Mouldings at up to 160 °C are lifted from an open mould by four of these, with vacuum 0.6 bar below atmosphere. Each must hold 2.2 N sideways with a safety factor of 2, seal on a slightly tilted face and give a few millimetres. It fits by hand over a metal nipple; measured down from the nipple's shoulder, this has a Ø4.2 mm neck 6.5 mm long, then a barb 2.5 mm long and Ø5.2 mm at its widest, with a 2.2 mm air hole. The cup may reach 25 mm below the shoulder and be 20 mm across. A tool uses four and 300 tools are built a year, so 1,200 are needed, plus spares.

Heat picks the material: silicone bears about 200 °C. I use 60 Shore A.

Sideways hold sets the lip. With friction of 0.5, twice 2.2 N needs 8.8 N of suction, or 147 mm² at 0.06 N/mm². The lip is Ø16 mm outside and 14.4 mm inside, which gives 163 mm² and 9.8 N.

One and a half folds make the bellows, with a waist of about Ø11 mm and a fold of about Ø17 mm. The wall is about 1.2 mm and thins to 0.8 mm at the lip, so the lip follows a tilted face. The cup is 20 mm high.

The neck is thick, Ø9.5 mm outside with a 3.7 mm bore, and stretches 14% on the nipple. Below it the bore opens to Ø6 mm, where the barb catches.

Compression moulding suits this quantity. Two slides form the folds, and the cup is stripped off its core, which keeps flash off the sealing face.

The part in FreeCAD (millimetres):

```python
"""Suction cup. Bellows cup with one and a half folds, 60 Shore A. The lip lies on z = 0, the nipple's shoulder on z = 20."""

import math

import FreeCAD as App
import Part
from FreeCAD import Vector

LEAD_IN = 0.4  # chamfer round the top of the neck
BARB_D = 5.2
CUP_H, CUP_NECK_D, CUP_NECK_L, CUP_FOLD_D, CUP_FOLD_Z = 20, 9.5, 6.5, 17, 8.5
CUP_WAIST_D, CUP_WAIST_Z, CUP_LIP_D, CUP_WAIST_R, CUP_FOLD_R = 11, 3.6, 16, 0.8, 2.4
CUP_WALL, CUP_LIP_T, CUP_BORE = 1.1, 0.8, 3.7  # the neck is stretched 14% on the nipple


def polyline(*points):
    """Straight edges through (radius, z) points on the XZ plane."""
    return Part.makePolygon([Vector(r, 0, z) for r, z in points]).Edges


def fillet_polyline(points, radii):
    """Edges through (radius, z) points, with each inner corner rounded to its radius."""
    pts = [Vector(r, 0, z) for r, z in points]
    edges = []
    start = pts[0]
    for before, corner, after, radius in zip(pts, pts[1:], pts[2:], radii):
        u = (before - corner).normalize()
        v = (after - corner).normalize()
        half = u.getAngle(v) / 2
        setback = radius / math.tan(half)
        a, b = corner + u * setback, corner + v * setback
        middle = corner + (u + v).normalize() * (radius / math.sin(half) - radius)
        edges.append(Part.LineSegment(start, a).toShape())
        edges.append(Part.Arc(a, middle, b).toShape())
        start = b
    edges.append(Part.LineSegment(start, pts[-1]).toShape())
    return edges


def cup_line(inside):
    """One skin of the bellows, from the lip up to the top of the neck, in (radius, z)."""
    neck_z, wall = CUP_H - CUP_NECK_L, CUP_WALL * inside
    lip, waist, fold = CUP_LIP_D / 2, CUP_WAIST_D / 2 - 0.4 - 1.5 * wall, CUP_FOLD_D / 2 + 1.1 - 1.5 * wall
    if inside:
        line = fillet_polyline([(lip - CUP_LIP_T, 0), (waist, CUP_WAIST_Z), (fold, CUP_FOLD_Z), (BARB_D / 2 + 0.4, neck_z - 0.8)],
                               [CUP_WAIST_R + CUP_WALL, CUP_FOLD_R - CUP_WALL])
        line += polyline((BARB_D / 2 + 0.4, neck_z - 0.8), (BARB_D / 2 + 0.4, neck_z), (CUP_BORE / 2, neck_z), (CUP_BORE / 2, CUP_H))
    else:
        line = polyline((lip, 0), (lip, CUP_LIP_T / 2))
        line += fillet_polyline([(lip, CUP_LIP_T / 2), (waist, CUP_WAIST_Z), (fold, CUP_FOLD_Z), (CUP_NECK_D / 2, neck_z - 0.5),
                                 (CUP_NECK_D / 2, CUP_H - LEAD_IN)], [CUP_WAIST_R, CUP_FOLD_R, CUP_WAIST_R])
        line += polyline((CUP_NECK_D / 2, CUP_H - LEAD_IN), (CUP_NECK_D / 2 - LEAD_IN, CUP_H))
    return line


edges = cup_line(inside=False)
edges += polyline((CUP_NECK_D / 2 - LEAD_IN, CUP_H), (CUP_BORE / 2, CUP_H))
edges += reversed(cup_line(inside=True))
edges += polyline((CUP_LIP_D / 2 - CUP_LIP_T, 0), (CUP_LIP_D / 2, 0))
profile = Part.Face(Part.Wire(edges))
cup = profile.revolve(Vector(0, 0, 0), Vector(0, 0, 1), 360)

result = cup
Part.show(result)
```
